This is the end fitting of a shoulder strap on a 1/32 ejection seat model: a plate that the webbing seems to pass through, with a tongue and eye that would plug into the release box.

It is glued flat on the strap's lower end. The strap is 1.8 mm wide and straight for 1.9 mm from its end. Put your datum at the middle of the webbing slot, which will sit 0.6 to 0.9 mm up from the strap's end. The tongue points down past the end, and in that direction the cushion is 3.5 mm from the datum. The tongue must not touch it.

The tongue is free and gets brushed with paint, 0.05 N at its tip, and must not stay bent. Our shop can make openings down to 0.3 mm and bars down to 0.25 mm. Thickness at most 0.2 mm. We need 800 a year.

A flat plate of half-hard brass, 0.15 mm thick and laser cut, does the whole job without a bend.

The webbing slot is 1.9 x 0.3 mm, 0.1 mm longer than the strap is wide, so the strap could plausibly pass through it. With a 0.25 mm bar at each end, the plate is 2.4 mm wide. It reaches 0.9 mm above the slot's centre, so even in the higher position it stays on the straight part of the strap.

The tongue is offset to one side and ends 3.3 mm below the datum, 0.2 mm short of the cushion. Its tip is 0.9 mm wide, which leaves at least 0.25 mm around a 0.4 mm eye.

At the tongue's root, 1.8 mm from the tip, the brush gives 0.05 x 1.8 / (0.9 x 0.15² / 6) = 27 MPa, far below yield. Outer corners are rounded to 0.4 mm.

The model, in CadQuery:

```python
"""Shoulder lug."""

import cadquery as cq

FOIL = 0.15  # of the harness; cut by laser, not etched
STRAP_W = 1.8
SLOT_W = 0.3
BAR = 0.25
SLOT_PLAY = 0.1
EYE_D = 0.4
LUG_HALF = (STRAP_W + SLOT_PLAY) / 2 + BAR
SHOULDER_LUG = [(-LUG_HALF, 0.9), (-LUG_HALF, -0.9), (0.1, -1.5), (0.1, -3.3), (1, -3.3), (LUG_HALF, -0.9), (LUG_HALF, 0.9)]
SHOULDER_EYE = (0.55, -2.8)

result = (
    cq.Workplane("XY")
    .polyline(SHOULDER_LUG)
    .close()
    .extrude(FOIL)
    .edges("|Z")
    .fillet(0.4)
    .faces(">Z")
    .workplane(origin=(0, 0, 0))
    .slot2D(STRAP_W + SLOT_PLAY, SLOT_W)
    .cutThruAll()
    .pushPoints([SHOULDER_EYE])
    .hole(EYE_D)
)
```
